The top cross-piece of a three-phase transformer core carries the flux between three limbs. It is fitted after the coils have been lowered over the limbs. One per transformer, 300 a year.

Datum: the yoke's centre, x to the right seen from the high-voltage side.
- Flux: 9.62 V a turn at 50 Hz, with low core loss.
- Limbs: at x = -385, 0 and 385 mm. Their sheets are 145, 135, 125, 110, 95, 75 and 50 wide, out to 74, 87, 96, 106, 113, 120 and 126 each side of the middle plane.
- Limb ends: 45° on the outer limbs, a 90° point on the middle one. From layer to layer they step by 3 mm, between 6 below and 6 above the datum.
- Two insulating tubes, 17 mm outside, pass from front to rear at x = ±192.5.
- A copper earth strip, 20 x 0.5, enters from above at x = -130, 108 behind the middle plane, at least 30 deep.

The yoke has to match the limbs' stepped joints and be built up over coils already in place. I stack it from grain-oriented sheet 0.27 thick, slit and mitred on a shear line. Loose sheets can be laid between those of the limbs one by one.

The seven packets repeat the limbs' widths. That gives 324 cm² gross, about 311 net, and 9.62 / (4.44 x 50 x 0.0311) = 1.39 T. The 45° ends and the V-notch for the middle limb let the flux turn at the joint and run along the grain on both sides. The joint takes five positions, so its gaps do not line up through the stack.

The two 18 mm holes leave 0.5 mm round the tubes. Each takes 18 x 252 = 45 cm² from the section, which raises the flux there to about 1.62 T, still below saturation.

The sheets part for the earth strip in the 95 mm packet, where it sits 37.5 mm deep.

CAD program (FreeCAD, mm):

```python
"""Upper yoke."""

import math
import FreeCAD as App
import Part
from FreeCAD import Vector

LIMB_PITCH = 385
LAP_SHIFTS = (-6, -3, 0, 3, 6)  # five-step lap: how far the limbs' sheets lie above the middle
LAP_LAYER = 10  # the joint steps on after every second sheet; it is drawn in layers up to this thick
CORE_STEPS = [(145, 74), (135, 87), (125, 96), (110, 106), (95, 113), (75, 120), (50, 126)]  # sheet width, half depth of the stack
CORE_Y = CORE_STEPS[-1][1]
EARTH_STRIP_X, EARTH_STRIP_Y, EARTH_STRIP_W, EARTH_STRIP_T, EARTH_STRIP_DEPTH = -130, 108, 20, 0.5, 40
CLAMP_H = 100
YOKE_BOLT_X = LIMB_PITCH / 2
YOKE_HOLE = 18
BOTH = (-1, 1)


def cross_holes(d, places):
    """Circles at (x, z), to be cut along y."""
    circles = [Part.Circle(Vector(x, CORE_Y, z), Vector(0, -1, 0), d / 2) for x, z in places]
    return [Part.Face(Part.Wire(c.toShape())) for c in circles]


def core_layers():
    """From the stack's middle outward: sheet width, where the layer begins, and its thickness."""
    start = 0
    for width, depth in CORE_STEPS:
        count = math.ceil((depth - start) / LAP_LAYER)
        t = (depth - start) / count
        yield from ((width, start + k * t, t) for k in range(count))
        start = depth


def stepped(outline):
    """Packets of sheets along y; outline gives a sheet's corners (x, z) from half its width and its step of the lap."""
    layers = []
    for i, (width, y, t) in enumerate(core_layers()):
        shift = LAP_SHIFTS[i % len(LAP_SHIFTS)]
        points = [Vector(x, -y, z) for x, z in outline(width / 2, shift)]
        face = Part.Face(Part.makePolygon(points + points[:1]))
        layers.append(face.extrude(Vector(0, -t, 0)))
    part = layers[0].multiFuse(layers[1:]).removeSplitter()
    return part.fuse(part.mirror(Vector(0, 0, 0), Vector(0, 1, 0))).removeSplitter()


def yoke(way):
    """Mitred at 45 degrees and notched for the middle limb; way points to the window."""

    def sheet(h, shift):
        cut = -way * shift
        half = [(LIMB_PITCH + h - cut, -way * h), (LIMB_PITCH - h - cut, way * h), (h + cut, way * h)]
        return [*half, (0, shift), *[(-x, z) for x, z in half[::-1]]]

    part = stepped(sheet)
    for circle in cross_holes(YOKE_HOLE, [(s * YOKE_BOLT_X, 0) for s in BOTH]):
        part = part.cut(circle.extrude(Vector(0, -2 * CORE_Y, 0)))
    return part


part = yoke(-1)
earth_strip = Part.makeBox(
    EARTH_STRIP_W,
    EARTH_STRIP_T,
    EARTH_STRIP_DEPTH,
    Vector(EARTH_STRIP_X - EARTH_STRIP_W / 2, EARTH_STRIP_Y - EARTH_STRIP_T / 2, CLAMP_H / 2 - EARTH_STRIP_DEPTH),
)
part = part.cut(earth_strip)  # the sheets part for the earth strip

result = part
Part.show(result)
```
